An X-band antenna on a satellite's Earth-facing deck gets a square case. Please design one side of it; all four sides are the same, and there are two antennas a craft, so sixteen sides a year.

From the case's centre on the deck: the outer faces lie at 565 mm, and the top face at 740 mm above the deck. A plastic cover lies on the top face, on 25 mm wide hook-and-loop tape whose outer edge is 6 mm inside the case's outer face. The cover weighs about 10 kg; at 6 g the four sides share 590 N.

The case is lowered over the finished antenna, which reaches 515 mm from the centre. The deck's skin is 0.5 mm aluminium, and no fasteners may go through it here. The case sees full Sun and deep shadow every day.

The side has to offer a flat strip to the tape above and to an adhesive below, so I fold it as a channel from 2 mm 5052-H32 sheet: a 740 mm web with a 40 mm lip inward at the top and the bottom. The alloy bends well to the 3 mm inside radius, and aluminium grows with the deck.

The lip is held between two limits. The tape lies 6 to 31 mm inside the outer face, and the flat part of the lip begins at 5 mm. The lip's edge is 525 mm from the centre, so the case passes the antenna with 10 mm to spare.

At the corners the lips are mitred at 45 degrees, with about 0.3 mm between neighbours. The web stops 8.2 mm short of the corner, so the bends of two sides don't run into each other. The load is small. The tape carries the cover's 590 N; the four glue lines on the deck also carry the sides, at 4.8 kg each, so about 1,700 N at 6 g. Over some 150,000 mm² of flat lip that is about 0.01 MPa.

CAD program (CadQuery, mm):

```python
"""Array wall. x = 0 is its outer face, and the case's centre lies 565 mm from it toward -x; z = 0 is the deck."""

import math
import cadquery as cq

ARRAY_W = 1130
ARRAY_H = 740
ARRAY_T = 2
ARRAY_LIP = 40

length = ARRAY_W
height = ARRAY_H
lip = ARRAY_LIP
thickness = ARRAY_T
sides = 4

flat = 4 * thickness
end = length / 2 - flat * math.tan(math.pi / sides) - 0.2
tip = end - (lip - flat) * math.tan(math.pi / sides)
inner = 1.5 * thickness
outer = inner + thickness

side = (
    cq.Workplane("XZ")
    .moveTo(-lip, 0)
    .lineTo(-outer, 0)
    .tangentArcPoint((outer, outer))
    .lineTo(0, height - outer)
    .tangentArcPoint((-outer, outer))
    .lineTo(-lip, height)
    .lineTo(-lip, height - thickness)
    .lineTo(-outer, height - thickness)
    .tangentArcPoint((inner, -inner))
    .lineTo(-thickness, outer)
    .tangentArcPoint((-inner, -inner))
    .lineTo(-lip, thickness)
    .close()
    .extrude(length / 2, both=True)
)
outline = (
    cq.Workplane("XY")
    .polyline([(-lip, -tip), (-flat, -end), (0, -end), (0, end), (-flat, end), (-lip, tip)])
    .close()
    .extrude(height)
)

result = side.intersect(outline)
```
